The foot of one mast rail on a greenhouse robot needs bracing in an open bay, where it is exposed to sun; two pieces are made a year. The rail is an upright 60 × 20 mm bar that is lowered in from above and stands on the aluminium floor plate, where three M5 screws from below hold its end; measured from its centre along its wide side, the plate has two M5 threads at 58 mm, 13 mm to either side, and ends at 160 mm, with 200 mm of free height. When someone leans on the mast's top, the rail's foot pushes along its wide side with up to 250 N.

The brace has to hold the rail firmly yet let it drop in from above. I make it a sleeve 120 mm high with a 60.4 × 20.4 mm socket, so the rail has 0.2 mm all round, and I bevel the upper mouth as a lead-in. With that play the sleeve alone would not hold it firmly; the three screws from below do. Tightened to 3 N m they pull with about 3 kN each, and at a friction of 0.15 the rail's end stays put up to 3 × 3000 × 0.15 = 1350 N, against 250 N. The sleeve catches the rail if it still shifts or leans by 0.2 mm. The sleeve's walls are 5.8 mm.

From it a 14 mm web slopes down along the rail's wide side to 135 mm, where the plate still supports it. A window in the web leaves a truss and saves printing time. A pad 8 mm thick takes the two M5 screws. At 250 N they press on their holes with 250 / (2 × 5 × 8) = 3 MPa, which a print bears.

For two a year I print it in ASA, upright, with supports under the window's top. ASA stands the sun in the open bay.

The model, in build123d:

```python
"""Mast gusset."""

from functools import cache
from build123d import *

rail_w = 60
rail_t = 20
gusset_screws = [(58, -13), (58, 13)]
X = Vector(1, 0, 0)
Z = Vector(0, 0, 1)
UNDER = (Align.CENTER, Align.CENTER, Align.MAX)


def at_z(points, z):
    return [(x, y, z) for x, y in points]


def facing(point, way):
    return Location(Plane(origin=point, z_dir=way))


def holes(points, way, diameter, depth):
    """Holes into a face that looks along way."""
    with Locations(*[facing(p, way) for p in points]):
        Cylinder(diameter / 2, depth, align=UNDER, mode=Mode.SUBTRACT)


def block(xs, ys, zs, mode=Mode.ADD, radius=0, about=Axis.Z):
    """A block between two values on each axis, with the edges along one axis rounded."""
    solid = Solid.make_box(*(abs(b - a) for a, b in (xs, ys, zs)), Plane((min(xs), min(ys), min(zs))))
    add(solid.fillet(radius, solid.edges().filter_by(about)) if radius else solid, mode=mode)


def lead_in(at, way, across, size, depth=0.8):
    """Eases the mouth of a rectangular pocket in a face that looks along way."""
    face = Plane(at, across, way)
    add(Solid.make_loft([Wire.make_rect(size[0] + 2 * depth, size[1] + 2 * depth, face), Wire.make_rect(*size, face.offset(-depth))]), mode=Mode.SUBTRACT)


def both(half):
    return (-half, half)


def outline(points, radius=0, plane=Plane.XY):
    """A polygon with rounded corners, as a sketch."""
    clockwise = sum(a[0] * b[1] - a[1] * b[0] for a, b in zip(points, points[1:] + points[:1])) < 0
    with BuildSketch(plane) as sketch:
        Polygon(*(points[::-1] if clockwise else points), align=None)
        if radius:
            fillet(sketch.vertices(), radius)
    return sketch.sketch


def rail_socket(mouth, end):
    w, t = rail_w + 0.4, rail_t + 0.4
    block(both(w / 2), both(t / 2), (mouth, end), Mode.SUBTRACT)
    lead_in((0, 0, mouth), Z if mouth > end else -Z, X, (w, t))


@cache
def make_mast_gusset():
    """A truss foot at the left rail, in the open front bay."""
    height, reach = 120, 135
    with BuildPart() as part:
        extrude(outline([(30, 0), (reach, 0), (reach, 22), (30, height)], 4, Plane.XZ), 7, both=True)
        extrude(outline([(74, 12), (reach - 14, 12), (reach - 14, 19), (74, 62)], 3, Plane.XZ), 7, both=True, mode=Mode.SUBTRACT)
        block(both(36), both(16), (0, height), radius=3)
        block((30, 70), both(20), (0, 8), radius=4)
        rail_socket(height, 0)
        holes(at_z(gusset_screws, 8), Z, 5.5, 8)
    return part.part


result = make_mast_gusset()
```
